- The plus contact with which a barn robot docks at its wall charger: 25 A, many times a day, in slurry and ammonia.
- The charger's socket is made for a round contact of 24 mm and is 45 mm deep. The robot may arrive slightly off line.
- It sits in a plastic block. From the block's front face, the bore is 20 mm across for 43 mm, followed by an M16 thread down to 66 mm. Behind that lies a steel plate 8 mm thick with a 24 mm hole, which must not be touched.
- The cable ends in a ring lug for M6, reached from behind the plate.
- The nut of another contact, 18 mm long, sits 29 mm above the axis, on the front face.
- A side knock of 2 kN on the tip must not bend it.
- It is tightened from the front. 300 a year.

A knock on the tip decides the proportions. The pin stands 68 mm out of the block, for the 45 mm socket and the 18 mm nut beside it with 5 mm to spare, so 2 kN give 136 N m at the block's face. The spigot behind the collar, just under 20 mm across, takes that at about 175 MPa, below the 190 MPa at which 304 begins to yield. The margin is small, so the pin should get no longer.

A 30 mm collar, 8 mm thick, spreads the load over the plastic. The spigot fills 42 mm of the bore, so the M16 stud mainly clamps. The stud ends 84 mm behind the face, past the plate, and has an M6 thread in its end for the cable lug.

The nose tapers from 24 to 16 mm over its last 7 mm and finds the socket when the robot arrives off line. A 4 mm hole in the collar takes a hook spanner.

304 carries 25 A with less than 1 W of heat. The pin is turned from bar, and the collar's hole is drilled.

CAD program (build123d, mm):

```python
"""Charging pin.  A hook spanner tightens it."""

from build123d import *

NX = (-1, 0, 0)
UP = (0, 0, 1)
PIN_D = 24
PIN_LONG = 68
PIN_COLLAR = (30, 8)
PIN_SPIGOT, PIN_M, PIN_STUD, LUG_THREAD, SPANNER_HOLE = (20, 42), 16, 84, 10, (4, 4)
PLAY = 0.06


def at(point, z_dir=UP, x_dir=None):
    return Plane(point, x_dir=x_dir, z_dir=z_dir).location


def outline(*corners):
    """A closed outline through (x, y) or (x, y, corner radius)."""
    with BuildSketch(mode=Mode.PRIVATE) as sketch:
        Polygon(*[c[:2] for c in corners], align=None)
        for x, y, r in (c for c in corners if len(c) == 3):
            fillet(sketch.vertices().sort_by_distance((x, y, 0))[0], r)
    face = sketch.sketch.face()
    return Sketch([face if face.normal_at().Z > 0 else -face])


def turned(*profile):
    """Adds a body of revolution about z through the points (diameter, z)."""
    revolve(Plane.XZ * outline(*[(d / 2, *rest) for d, *rest in profile]), Axis.Z)


def holes(d, points, way, depth):
    with Locations(*[at(p, way) for p in points]):
        Cylinder(d / 2, depth, align=(Align.CENTER, Align.CENTER, Align.MIN), mode=Mode.SUBTRACT)


PITCH = {3: 0.5, 4: 0.7, 5: 0.8, 6: 1, 8: 1.25, 10: 1.5, 12: 1.75, 16: 2}
CORE = {3: 2.5, 4: 3.3, 5: 4.2, 6: 5, 8: 6.8, 10: 8.5, 12: 10.2, 16: 14}
TAP_RUN_OUT = 2  # pitches of drilled hole under a blind thread


def blind_threads(m, points, way, depth):
    holes(m, points, way, depth)
    holes(CORE[m], points, way, depth + TAP_RUN_OUT * PITCH[m])


PIN_RELIEF = (PIN_M - 3, -PIN_SPIGOT[1] - 4)
PIN_NOSE = [(PIN_D - 8, PIN_LONG), (PIN_D, PIN_LONG - 7), (PIN_D, PIN_COLLAR[1] + 1), (PIN_D + 2, PIN_COLLAR[1]), (PIN_COLLAR[0] - 1, PIN_COLLAR[1]), (PIN_COLLAR[0], PIN_COLLAR[1] - 0.5)]
PIN_TAIL = [(PIN_COLLAR[0], 0), (PIN_SPIGOT[0] - PLAY, 0), (PIN_SPIGOT[0] - PLAY, 0.5 - PIN_SPIGOT[1]), (PIN_SPIGOT[0] - 1, -PIN_SPIGOT[1]),
            (PIN_RELIEF[0], -PIN_SPIGOT[1]), PIN_RELIEF, (PIN_M, PIN_RELIEF[1]), (PIN_M, 1.5 - PIN_STUD), (PIN_M - 3, -PIN_STUD)]
SPANNER_AT = (PIN_COLLAR[0] / 2, 0, PIN_COLLAR[1] / 2)

with BuildPart() as pin:
    turned((0, PIN_LONG), *PIN_NOSE, *PIN_TAIL, (0, -PIN_STUD))
    blind_threads(6, [(0, 0, -PIN_STUD)], UP, LUG_THREAD)
    holes(SPANNER_HOLE[0], [SPANNER_AT], NX, SPANNER_HOLE[1])

result = pin.part
```
